All electrics of a wall printer ride on its mast, in a housing that closes with screwed covers. Design the housing's body. Datum: the mast's rear slot; heights are above the floor.

- Fixings: M6 nuts in that slot at 506 and 1,278 mm; M5 threads 75 mm behind it at 995 and 1,055 mm, in a plate whose face stands 10 mm proud of the mast's. Sleeves fill that gap at the M6 nuts.
- A motor's plate stands 94 mm behind the slot.
- Contents (mm): supplies 115 x 215 x 30 and 97 x 99 x 30; two drives 34 x 118 x 76 and one 21 x 86 x 55; relay 45 x 56 x 40; boards 92 x 72 and 112 x 64; a small resistor; a 60 mm fan of 38 m³/h.
- An operator's console is screwed to the rear wall, its middle at 1,247 mm, by four M4 screws; two cable holes lead into it.
- Cables leave at the rear and the top. Air leaves by ten slots of 70 x 4 mm in the upper cover.
- 60 W of heat, dusty rooms up to 35 °C, mains inside: everything earthed.
- 200 a year.

A long, shallow box at this volume is one laser-cut blank with four folded walls: DC01 steel, 1.2 mm, powder coated.

It is 125 mm wide and 800 tall. Inside, 122.6 mm takes the 115 mm supply, and the rear wall stays 4 mm clear of the motor's plate. The lower 495 mm is 105 deep, because the 76 mm drives need about 27 mm in front of them for leads. Above that only flat units and boards follow, so the walls step down to 70 mm.

A thread in 1.2 mm sheet would have only about two turns, so units, boards and console get holes for clinch nuts and standoffs. Three holes take earth studs.

The fan blows in at the bottom through slots 4 mm wide, too narrow for a finger. At free flow, 60 W warms its air by about 5 K. It has no filter, so dust has to be cleaned out from time to time. Three 25 mm holes take cable glands, and two more lead into the console. The open edges are brushed before coating.

The model, in CadQuery:

```python
"""Control box.

The origin is at the lower end of the wall that faces the mast, in the middle of its width and on its outer face:
490 above the floor and 27.5 behind the mast's rear slot. x points to the printer's front, y up, and z away from the mast.
So LEFT is the box's rear wall, FRONT its bottom and BACK its top.
"""

import math
import cadquery as cq

UP = (0, 0, 1)
RIGHT = (1, 0, 0)
LEFT = (-1, 0, 0)
BACK = (0, 1, 0)
FRONT = (0, -1, 0)
CLEARANCE = {3: 3.4, 4: 4.5, 5: 5.5, 6: 6.6, 8: 9}
CLINCH_HOLE = {3: 4.2, 4: 5.4}
SHEET_BREAK = 0.2


def grid(xs, ys):
    return [(x, y) for x in xs for y in ys]


def pair(half, middle=0):
    return (middle - half, middle + half)


def row(pitch, count, middle=0):
    return [middle + (k - (count - 1) / 2) * pitch for k in range(count)]


PROFILE_W = 60
SLOT_X = pair(15)
UPPER_Z = 1045
MAST_FRONT = -270
MAST_Y = MAST_FRONT + PROFILE_W / 2
REAR_SLOT = MAST_Y + SLOT_X[1]
ARM_BOX_HOLES = grid((-150,), (10, -50))
BOX_Y, BOX_Z, BOX_W, BOX_L, BOX_STEP = -197.5, 490, 125, 800, 495
BOX_LOWER_H = 105
BOX_UPPER_H = 70
BOX_T = 1.2
COVER_SCREW_IN = 12
LOWER_COVER_SCREWS, UPPER_COVER_SCREWS = grid((1, -1), (80, 430)), [(1, 640), (-1, 705)]  # side, height
BOX_MAST_HOLES = grid((BOX_Y - REAR_SLOT,), (16, 788))
BOX_ARM_HOLES = [(BOX_Y - y, UPPER_Z + z - BOX_Z) for y, z in ARM_BOX_HOLES]
UNITS = {  # middle, width, length, height
    "Supply 48 V": ((0, 150), 115, 215, 30), "Servo drive": ((40, 335), 34, 118, 76), "X driver": ((0, 345), 34, 118, 76),
    "Z driver": ((-38, 335), 21, 86, 55), "Stop relay": ((35, 446), 45, 56, 40), "Supply 24 V": ((10, 650), 97, 99, 30), "Brake resistor": ((-2, 452), 16, 28, 15)}
LUG_OUT = 6
IO_BOARD_AT = (8, 535)
IO_BOARD_HOLES = grid(pair(42), pair(32))
MAIN_BOARD_AT, MAIN_BOARD_HOLES = (0, 747), grid(pair(50), pair(27))
EARTH_X, EARTH_Y = -45, {"bond": 470, "Lower cover": 300, "Upper cover": 620}  # studs
EARTH_STUDS = {"mains": (-14, 789), "to_console": (13, 789)}
FAN_AT = cq.Plane((24, 0, 66), RIGHT, FRONT)
FAN_HOLES = grid(pair(25), pair(25))
GLAND_HOLE_D = 25
GLANDS = {
    "Lift gland": cq.Plane((-BOX_W / 2, 150, 50), BACK, LEFT),
    "X gland": cq.Plane((-BOX_W / 2, 660, 19), BACK, LEFT),
    "Chain gland": cq.Plane((-35, BOX_L, 40), RIGHT, BACK)}
VENT_W = 4
CONSOLE_W = 130
CONSOLE_Z = 1247
CONSOLE_ON_BOX = cq.Plane((-BOX_W / 2, CONSOLE_Z - BOX_Z, CONSOLE_W / 2), UP, LEFT)
CONSOLE_BOX_HOLES, CONSOLE_WAYS = grid((-56, -22), pair(32)), grid((-37,), pair(16))  # one way for the signals, one for the mains
FLOOR = cq.Plane((0, 0, BOX_T), RIGHT, UP)
BEND_R = 2 * BOX_T  # outer radius


def bores(d, plane, points):
    """Drills for the sheet behind a plane whose z points out of the face."""
    return cq.Workplane(plane).pushPoints(points).circle(d / 2).extrude(-BOX_T)


def trough(plane, width, length):
    """The floor with the bends along two opposite sides, up to the roots of the walls."""
    flat = width / 2 - BEND_R
    k = math.sqrt(0.5)
    outer, inner = BEND_R * k, BOX_T * k
    return (
        cq.Workplane(plane, origin=(0, BOX_L / 2, 0))
        .moveTo(-flat, 0)
        .lineTo(flat, 0)
        .threePointArc((flat + outer, BEND_R - outer), (flat + BEND_R, BEND_R))
        .lineTo(flat + BOX_T, BEND_R)
        .threePointArc((flat + inner, BEND_R - inner), (flat, BOX_T))
        .lineTo(-flat, BOX_T)
        .threePointArc((-flat - inner, BEND_R - inner), (-flat - BOX_T, BEND_R))
        .lineTo(-flat - BEND_R, BEND_R)
        .threePointArc((-flat - outer, BEND_R - outer), (-flat, 0))
        .close()
        .extrude(length / 2, both=True)
    )


def brush(wall, axis):
    """Breaks the cut edges on both faces of a wall, down to its bend."""
    return wall.faces(f"<{axis} or >{axis}").edges("not <Z").chamfer(SHEET_BREAK)


def side_wall(x):
    return (
        cq.Workplane("YZ", origin=(x, 0, 0))
        .polyline([
            (BEND_R, BEND_R), (BOX_L - BEND_R, BEND_R), (BOX_L - BEND_R, BOX_UPPER_H),
            (BOX_STEP, BOX_UPPER_H), (BOX_STEP, BOX_LOWER_H), (BEND_R, BOX_LOWER_H)])
        .close()
        .extrude(BOX_T)
    )


def end_wall(y, high):
    return cq.Workplane("XY", origin=(0, y, BEND_R)).box(BOX_W - 2 * BEND_R, BOX_T, high - BEND_R, centered=(True, False, False))


def moved(points, by):
    return [(x + by[0], y + by[1]) for x, y in points]


UNIT_HOLES = {name: grid((x,), pair(length / 2 + LUG_OUT, y)) for name, ((x, y), _, length, _) in UNITS.items()}
BOARD_HOLES = moved(IO_BOARD_HOLES, IO_BOARD_AT) + moved(MAIN_BOARD_HOLES, MAIN_BOARD_AT)

bottom = end_wall(0, BOX_LOWER_H)
for k, y in enumerate(row(7, 7)):  # finger guard
    bottom = bottom.cut(cq.Workplane(FAN_AT).center(0, y).slot2D(52 if 0 < k < 6 else 34, VENT_W).extrude(-BOX_T))

box = (
    trough("XZ", BOX_W, BOX_L - 2 * BEND_R)
    .union(trough("YZ", BOX_L, BOX_W - 2 * BEND_R))
    .union(brush(side_wall(-BOX_W / 2), "X"))
    .union(brush(side_wall(BOX_W / 2 - BOX_T), "X"))
    .union(brush(bottom, "Y"))
    .union(brush(end_wall(BOX_L - BOX_T, BOX_UPPER_H), "Y"))
)

box = (
    box.cut(bores(CLEARANCE[6], FLOOR, BOX_MAST_HOLES))
    .cut(bores(CLEARANCE[5], FLOOR, BOX_ARM_HOLES))
    .cut(bores(CLINCH_HOLE[4], FLOOR, sum(UNIT_HOLES.values(), [])))
    .cut(bores(CLINCH_HOLE[4], CONSOLE_ON_BOX, CONSOLE_BOX_HOLES))
    .cut(bores(CLINCH_HOLE[3], FLOOR, BOARD_HOLES))
    .cut(bores(4, FLOOR, [(EARTH_X, EARTH_Y["bond"]), *EARTH_STUDS.values()]))
    .cut(bores(CLEARANCE[4], FAN_AT, FAN_HOLES))
    .cut(bores(GLAND_HOLE_D, CONSOLE_ON_BOX, CONSOLE_WAYS))
)
for screws, high in ((LOWER_COVER_SCREWS, BOX_LOWER_H), (UPPER_COVER_SCREWS, BOX_UPPER_H)):
    for side, y in screws:
        at = cq.Plane((side * BOX_W / 2, y, high - COVER_SCREW_IN), BACK, (side, 0, 0))
        box = box.cut(bores(CLEARANCE[4], at, [(0, 0)]))
for at in GLANDS.values():
    box = box.cut(bores(GLAND_HOLE_D, at, [(0, 0)]))

result = box
```
